A relay must know when a switch is closed. Please design the piece on the switch's shaft that works the auxiliary contact.

Looking along the shaft from the front, the blades turn 60° anticlockwise from closed to open and another 60° to earthed. The shaft is 18.6 mm in diameter with two flats 16.02 apart, which run 30° anticlockwise of the blades' line. The flats end at a shoulder, and your piece slides on from the front up to it. Between a drive plate and a seal housing there are 26 mm along the shaft, 14 of them ahead of that shoulder.

The contact's plunger points at the axis where the blades lie when closed. Its free tip is 21 mm from the axis. The plunger is 8 mm thick, and its middle lies 5.25 mm ahead of the shoulder. It must be pressed 2 mm when closed, and be free when open or earthed. The shaft moves in hundredths of a second. 900 a year, three per unit.

The plunger needs a lobe that reaches 21 + 2 = 23 mm from the axis, in line with the blades. Everywhere else I stay at 17 mm, 4 mm clear of the tip.

The lobe's nose has an 8 mm radius, joined to the hub by straight tangents, so the fast-moving cam lifts the plunger without a step. The outline drops below 21 mm about 17° from the lobe's middle. At 60° the contact is long since free.

The load is only a small switch spring, so mild steel S235 is enough, milled 10 mm thick, tumbled and zinc plated. The bore copies the shaft with 0.2 mm play: Ø18.8 with flats 16.2 apart, turned 30° to the lobe. The cam can therefore not creep out of time.

An M5 set screw opposite the lobe holds it against the shoulder and takes up the play. The hub leaves about 7.6 mm of metal for its thread.

The two flats also accept the cam half a turn out or back to front. Half a turn out, it never presses the contact; back to front, it can press it when the switch is earthed instead of closed. The lobe therefore has a dimple, 3 mm wide and 1 mm deep, on its front face (z = 10 in the model), 15 mm from the axis. The fitter turns the dimple to the front and the lobe the way the blades point, and then tries the contact in all three positions.

The model, in build123d:

```python
"""Signal cam. Its lobe lies along the blades, and presses the auxiliary switch when they are closed."""

import math
from build123d import *

CLOSED, THROW = 90, 60
OPEN = CLOSED + THROW
OUTPUT_AF = 16
NECK_D = 18.6
SIGNAL_R = 23
SIGNAL_T = 10


def polar(r, angle, about=(0, 0)):
    return about[0] + r * math.cos(math.radians(angle)), about[1] + r * math.sin(math.radians(angle))


CUT = Mode.SUBTRACT


def circles(points, d, mode=CUT):
    with Locations(*points):
        Circle(d / 2, mode=mode)


def outline(*points, mode=Mode.ADD):
    area = sum(a[0] * b[1] - b[0] * a[1] for a, b in zip(points, points[1:] + points[:1]))
    Polygon(*(points if area > 0 else points[::-1]), align=None, mode=mode)


def drill(axis, d, points, reach=10):
    """Holes along an axis, reaching so far to both sides of each point."""
    with Locations(*points):
        Cylinder(d / 2, 2 * reach, rotation={"X": (0, 90, 0), "Y": (90, 0, 0), "Z": (0, 0, 0)}[axis], mode=CUT)


def two_flats(d, flats):
    with BuildSketch() as spigot:
        Circle(d / 2)
        Rectangle(2 * d, flats, mode=Mode.INTERSECT)
    return spigot.sketch


hub, nose = 17, 8
flank = math.degrees(math.acos((hub - nose) / (SIGNAL_R - nose)))
with BuildPart() as cam:
    with BuildSketch():
        Circle(hub)
        circles([(SIGNAL_R - nose, 0)], 2 * nose, Mode.ADD)
        outline(polar(hub, flank), polar(hub, -flank), polar(nose, -flank, (SIGNAL_R - nose, 0)), polar(nose, flank, (SIGNAL_R - nose, 0)))
        add(Rot(0, 0, -OPEN) * two_flats(NECK_D + 0.2, OUTPUT_AF + 0.2), mode=CUT)
    extrude(amount=SIGNAL_T)
    drill("X", 5, [(-hub, 0, SIGNAL_T / 2)])
    drill("Z", 3, [(SIGNAL_R - nose, 0, SIGNAL_T)], 1)  # dimple, marks the front face

result = cam.part
```
